This part bolts a sealed rectifier diode to its heat sink and carries all its heat and current, 86 W and 133 A rms. Heights are from the mounting face, which must be flat within 0.03 mm.

- Below: a 1/4-28 UNF-2A stud, 10.7 to 11.5 mm long, through a sink hole of 6.6 to 6.8 mm. The nut is tightened to 3.4 N m, about 2,700 N.
- A spanner holds a hexagon of 17.15 to 17.38 mm across flats.
- A steel ring, 17 mm outside with a 13.2 mm bore, is brazed on a face at 3.1 mm in about 10 seconds at 680 °C.
- A steel cap with a 13.2 mm bore comes down to 3.75 mm and needs centring.
- The chip's carrier disc, 9.5 mm across, is soldered centrally with its underside at 3.65 mm.
- Liquid silicone must stand round the chip up to 4.9 mm.

We need 200,000 a year.

The part is both heat path and bolt. Steel conducts too poorly, and soft copper would stretch: the thread root sees 2,700/21.5 = 125 MPa before any twist. CuCr1Zr does both jobs, provided the short braze leaves it hard.

Turning from hexagon bar would waste over two thirds of the copper, so the part is cold extruded and headed, the hexagon trimmed and the thread rolled. The round head leaves blunt corners, 19.1 mm across. The neck keeps the rolling blank's 5.68 mm, and its 0.3 mm fillet ends at 6.28 mm, inside the smallest sink hole.

A pocket 9.7 mm across and 0.3 mm deep centres the disc over 3.6 mm of copper. A 13 mm pedestal centres ring and cap with 0.1 mm a side. Its rim, 0.7 mm thick, rises to 5.1 mm and holds the silicone with 0.2 mm to spare. The seat is faced after brazing, which could distort it.

The model, in CadQuery:

```python
"""Base."""

from math import cos, radians, tan
import cadquery as cq

HEX_AF, HEX_OVER, HEX_H, HEX_CHAMFER = 17.3, 19.1, 3.1, 0.6  # DO-203AB, for an 11/16 inch spanner
SEAT_D, SEAT_ANGLE = 16.7, 30
STUD_D = 6.35
STUD_L = 11
STUD_CHAMFER = 0.6
NECK_D = 5.68  # the rolling blank; with its nickel the pitch diameter is 5.70, within the 5.652 to 5.735 of class 2A
NECK_L, NECK_R = 1.4, 0.3
PEDESTAL_D, PEDESTAL_H = 13, 0.8  # centres weld ring and cap
POCKET_D, POCKET_H = 9.7, 0.3  # centres the lower disc
RIM_BORE, RIM_H, RIM_CHAMFER = 11.6, 1.2, 0.2  # holds the silicone
PEDESTAL_Z = HEX_H + PEDESTAL_H
RIM_Z = PEDESTAL_Z + RIM_H
POCKET_Z = PEDESTAL_Z - POCKET_H
SEAT_CHAMFER = (HEX_OVER - SEAT_D) / 2 * tan(radians(SEAT_ANGLE))

base = (
    cq.Workplane("XZ")
    .moveTo(0, -STUD_L)
    .lineTo(STUD_D / 2 - STUD_CHAMFER, -STUD_L)
    .lineTo(STUD_D / 2, -STUD_L + STUD_CHAMFER)
    .lineTo(STUD_D / 2, -NECK_L)
    .lineTo(NECK_D / 2, -NECK_L)
    .lineTo(NECK_D / 2, -NECK_R)
    .tangentArcPoint((NECK_R, NECK_R))
    .lineTo(SEAT_D / 2, 0)
    .lineTo(HEX_OVER / 2, SEAT_CHAMFER)
    .lineTo(HEX_OVER / 2, HEX_H - HEX_CHAMFER)
    .lineTo(HEX_OVER / 2 - HEX_CHAMFER, HEX_H)
    .lineTo(PEDESTAL_D / 2, HEX_H)
    .lineTo(PEDESTAL_D / 2, RIM_Z - RIM_CHAMFER)
    .lineTo(PEDESTAL_D / 2 - RIM_CHAMFER, RIM_Z)
    .lineTo(RIM_BORE / 2, RIM_Z)
    .lineTo(RIM_BORE / 2, PEDESTAL_Z)
    .lineTo(POCKET_D / 2, PEDESTAL_Z)
    .lineTo(POCKET_D / 2, POCKET_Z)
    .lineTo(0, POCKET_Z)
    .close()
    .revolve(360, (0, 0, 0), (0, 1, 0))
)

# the round head is left as six blunt corners
hexagon = cq.Workplane("XY").polygon(6, HEX_AF / cos(radians(30))).extrude(STUD_L, both=True)

result = base.intersect(hexagon)
```
